In a spin coater's liquid trap, this part guides the float ball that shuts the way to the pump.

Datum: the trap's flat ceiling, at the axis of the outlet hole (M5, tapped 8.5 mm deep).

- Cup: 28 mm bore, axis at x = -6 mm, floor 28 mm down.
- Inlet tube: 7 mm across, at x = -15.5 mm. Its mouth, 12 mm down, blows air and droplets downward; keep droplets from the outlet.
- Keep open a 2.8 mm air hole at x = -1.5, y = 9 mm.
- Ball: 10 mm, 0.2 g, carried by a 2 x 14 mm spring pin 24 mm down. It must shut the outlet with its centre about 15 mm down, at roughly 7 ml.
- Air at 3 l/min must not lift the ball. Suction reaches 55 kPa.
- Photoresist, acetone, isopropanol and water, at 10 to 40 °C.
- 150 a year.

The guide must let liquid lift the ball, but not air. It is round and meets solvents, so I turn it from 303 stainless bar and passivate it.

A 10.5 mm bore, open 2 mm above the cup's floor, leaves the ball 0.25 mm all round. The drill's 118° point is the seat; the ball closes it on a 5.2 mm circle.

If all the air came up past the ball, 50,000 mm³/s through 8 mm² would give 6.2 m/s. That pushes with 0.5 x 1.2 kg/m³ x (6.2 m/s)² x 79 mm² = 1.8 mN, near the ball's 2 mN weight. So six 2.5 mm holes bring air down, at 1.7 m/s, and open outside the seating circle.

They draw from a 3 mm gap round a 6.5 mm neck, 9 mm above the inlet's mouth. The 14 mm outside leaves 1 mm to the cup.

An M5 stem, bored 2.5 mm, leads to the pump.

The part in CadQuery (millimetres):

```python
"""Float guide. Heights count up from its open lower end, 26 mm below the trap's ceiling, on the axis of the outlet hole."""

import math
import cadquery as cq


def polar(radius, angle):
    return radius * math.cos(math.radians(angle)), radius * math.sin(math.radians(angle))


def ring_of(count, circle, first):
    return [polar(circle / 2, first + 360 * k / count) for k in range(count)]


def tan(angle):
    return math.tan(math.radians(angle))


LEAD_IN = 0.5
M5 = 5
STEM_L, STEM_BORE, STEM_NECK_D, STEM_NECK_W = 6.5, 2.5, 3.9, 1.1  # the guide's M5 end
GUIDE_D, GUIDE_L, GUIDE_BORE, GUIDE_DEPTH, GUIDE_CONE = 14, 26, 10.5, 13.5, 118
GUIDE_NECK_D, GUIDE_NECK_L = 6.5, 3
GUIDE_AIR_D, GUIDE_AIR_HOLES = 2.5, ring_of(6, 9.5, 0)
GUIDE_PIN_D = 2
GUIDE_PIN_H = 2


def profile(*points):
    """Half section of a round piece, as (radius, height)."""
    return cq.Workplane("XZ").polyline(points).close()


def stem(shoulder):
    """The outline of a threaded end, from its shoulder round to its bore."""
    neck, top = STEM_NECK_D / 2, shoulder + STEM_L
    return [(neck, shoulder), (neck, shoulder + STEM_NECK_W), (M5 / 2, shoulder + STEM_NECK_W), (M5 / 2, top - LEAD_IN), (M5 / 2 - LEAD_IN, top), (STEM_BORE / 2, top)]


bore, outlet, neck, shoulder = GUIDE_BORE / 2, STEM_BORE / 2, GUIDE_NECK_D / 2, GUIDE_L - GUIDE_NECK_L
section = profile(
    (bore, 0), (GUIDE_D / 2, 0), (GUIDE_D / 2, shoulder), (neck, shoulder), (neck, GUIDE_L), *stem(GUIDE_L),
    (outlet, GUIDE_DEPTH + (bore - outlet) / tan(GUIDE_CONE / 2)), (bore, GUIDE_DEPTH))
pin_hole = cq.Workplane("XZ", origin=(0, 0, GUIDE_PIN_H)).circle(GUIDE_PIN_D / 2).extrude(GUIDE_D, both=True)
air_holes = (
    cq.Workplane("XY", origin=(0, 0, shoulder))
    .pushPoints(GUIDE_AIR_HOLES)
    .circle(GUIDE_AIR_D / 2)
    .extrude(GUIDE_DEPTH - shoulder)
)
guide = section.revolve(360, (0, 0, 0), (0, 1, 0)).cut(pin_hole).cut(air_holes)

result = guide
```
